This is the middle of a servo motor's body. It holds the wound stack and joins two end shields, 194 mm apart, whose outline is 112 mm square with 20 mm corners. Distances run back from its front face.

- Shields: a 107.97 mm spigot at each end, 4.8 mm long, with a 1.5 mm O-ring.
- Stack: 105.09 mm across, 120 mm long, starting at 68.5 mm and fitted from the rear. It passes on 24 N m, at up to 110 °C.
- Stack key: 4 mm wide, reaching 53.7 mm below the axis.
- A 4 mm tube lies along the top of the bore in front of the stack, centred 49.5 mm above the axis.
- Four M4 tie rods run through on a 128 mm circle, at 45°.
- Rating plate on one side: two 2 mm pins, 63.4 mm apart, centred at 39.3 mm and 23 mm above the axis.

We need 6,000 a year.

The section is the same over 194 mm, so I extrude it in 6063-T6, saw it and bore it from both ends. A die casting with 1.5° of draft would taper 5 mm a side, and the wall round the stack is only about 3.5 mm. The extrusion also gives the corner hollows, with a 2.5 mm skin, and the 4.6 mm ports for the rods.

Seats of 105 mm grip the stack by 0.09 mm, but aluminium outgrows steel and the grip is gone after 0.09/(105 × 0.000011) = 78 K. So only two lands of 30 mm are kept. Between them the bore opens to 105.2 mm for epoxy: 19,800 mm², or about 2,000 N m at 2 MPa.

The front bore is 103 mm. That leaves a 1 mm shoulder to stop the stack and puts the tube at its height. The keyway is broached right through, to 53.8 mm from the axis. The spigot bores have a radius of 54 mm, so no O-ring crosses it.

The model, in build123d:

```python
"""Housing."""

import math
from functools import cache
from build123d import *

BODY, BODY_R = 112, 20
HALF = BODY / 2
HOUSING_AT = 47
REAR_AT = 241
HOUSING_L = REAR_AT - HOUSING_AT
CORNERS = (45, 135, 225, 315)
TIE_R = 64
REGISTER_D = 108
REGISTER_L = 4.8
STATOR_D = 105
SHEET_T = 0.5
SHEETS = 240
BOND_D, BOND_LAND = STATOR_D + 0.2, 30
STACK_L, STACK_AT = SHEETS * SHEET_T, 115.5
STACK_END = STACK_AT + STACK_L
STACK_KEY, STACK_KEY_R, KEY_PLAY = (4, 4, 20), 49.7, 0.04  # DIN 6885: it clocks the stack in the housing
HOUSING_BORE, HOUSING_SKIN, HOUSING_RING_R, HOUSING_HOLLOW_FROM, ROD_PORT_D, ROD_PORT_WALL = 103, 2.5, 55.8, 25, 4.6, 2
ROD_SINK_D = 5.6  # the lead-in of each hole that a tie rod enters
RATING_AT = 86.3
RATING_UP = 23
RATING_PINS = (-31.7, 31.7)
LOW = (Align.CENTER, Align.CENTER, Align.MIN)
HIGH = (Align.CENTER, Align.CENTER, Align.MAX)


def polar(radius, degrees):
    return radius * math.cos(math.radians(degrees)), radius * math.sin(math.radians(degrees))


def round_about(radius, angles, z=0):
    return [(*polar(radius, a), z) for a in angles]


def outline(points, plane=Plane.XZ):
    """A closed sketch through points; a third number rounds that corner."""
    with BuildSketch(plane) as sketch:
        Polygon(*[p[:2] for p in points], align=None)
        for x, y, radius in [p for p in points if len(p) == 3]:
            fillet(sketch.vertices().sort_by_distance((x, y, 0))[0], radius)
    return sketch.sketch


def countersink(d):
    """The lead-in of a hole, from z = 0 downward."""
    with BuildPart() as room:
        Cone(0, d / 2, d / 2, align=HIGH)
    return room.part


def corner_room(z, skin, inner, boss, start, tip, root):
    """The hollow in one corner of the body, between the skin, the round wall and the boss of the tie rod."""
    with BuildSketch(Plane.XY.offset(z)) as room:
        RectangleRounded(BODY - 2 * skin, BODY - 2 * skin, BODY_R - skin)
        with Locations((start, start)):
            Rectangle(BODY, BODY, align=Align.MIN, mode=Mode.INTERSECT)
        Circle(inner, mode=Mode.SUBTRACT)
        with Locations(polar(TIE_R + boss, 45)):
            SlotCenterToCenter(2 * boss, 2 * boss, rotation=45, mode=Mode.SUBTRACT)
        fillet([v for v in room.vertices() if min(v.X, v.Y) < start + 0.01], tip)
        fillet([v for v in room.vertices() if abs(abs(v.X - v.Y) / math.sqrt(2) - boss) < 0.01 and math.hypot(v.X, v.Y) > TIE_R + 1], root)
    return room.sketch


@cache
def housing_section(bore=HOUSING_BORE):
    with BuildSketch() as section:
        RectangleRounded(BODY, BODY, BODY_R)
        Circle(bore / 2, mode=Mode.SUBTRACT)
        with PolarLocations(0, 4):
            add(corner_room(0, HOUSING_SKIN, HOUSING_RING_R, ROD_PORT_D / 2 + ROD_PORT_WALL, HOUSING_HOLLOW_FROM, 1, 0.6), mode=Mode.SUBTRACT)
        with Locations(round_about(TIE_R, CORNERS)):  # the ports clock the housing on the tie rods
            Circle(ROD_PORT_D / 2, mode=Mode.SUBTRACT)
    return section.sketch


def register_seat(face, way):
    """The bore for a spigot, with the lead-in for its O-ring."""
    r, floor = REGISTER_D / 2, face + way * SEAT_L
    return [(r + 0.4, face), (r, face + way), (r, floor), (HOUSING_BORE / 2 - 1, floor)]


SEAT_L = REGISTER_L + 0.2
FRONT_REGISTER = register_seat(0, 1)
BOND_AT, BOND_END = STACK_AT + BOND_LAND - HOUSING_AT, STACK_END - BOND_LAND - HOUSING_AT
STATOR_SEAT = [*register_seat(HOUSING_L, -1)[:-1], (STATOR_D / 2 + 0.3, HOUSING_L - SEAT_L), (STATOR_D / 2, HOUSING_L - SEAT_L - 0.3),
               (STATOR_D / 2, BOND_END), (BOND_D / 2, BOND_END - SHEET_T), (BOND_D / 2, BOND_AT + SHEET_T), (STATOR_D / 2, BOND_AT),
               (STATOR_D / 2, STACK_AT - HOUSING_AT), (HOUSING_BORE / 2 - 1, STACK_AT - HOUSING_AT)]
HOUSING_KEYWAY = (STACK_KEY[0] + KEY_PLAY, STACK_KEY_R + STACK_KEY[1] + 0.1)  # it ends inside the registers' bores, so the O-rings don't cross it
DRIVE_SCREW = (2, 4)

with BuildPart() as housing:
    extrude(housing_section(), amount=HOUSING_L)
    for seat in (FRONT_REGISTER, STATOR_SEAT):
        revolve(outline(seat + [(seat[-1][0], seat[0][1])]), Axis.Z, mode=Mode.SUBTRACT)
    Box(*HOUSING_KEYWAY, HOUSING_L, align=(Align.CENTER, Align.MAX, Align.MIN), mode=Mode.SUBTRACT)
    with Locations([Location(p, (180, 0, 0)) for p in round_about(TIE_R, CORNERS)]):
        add(countersink(ROD_SINK_D), mode=Mode.SUBTRACT)
    with Locations([Location((-HALF, RATING_UP, RATING_AT + x - HOUSING_AT), (0, 90, 0)) for x in RATING_PINS]):
        Cylinder(DRIVE_SCREW[0] / 2, DRIVE_SCREW[1], align=LOW, mode=Mode.SUBTRACT)

result = housing.part
```
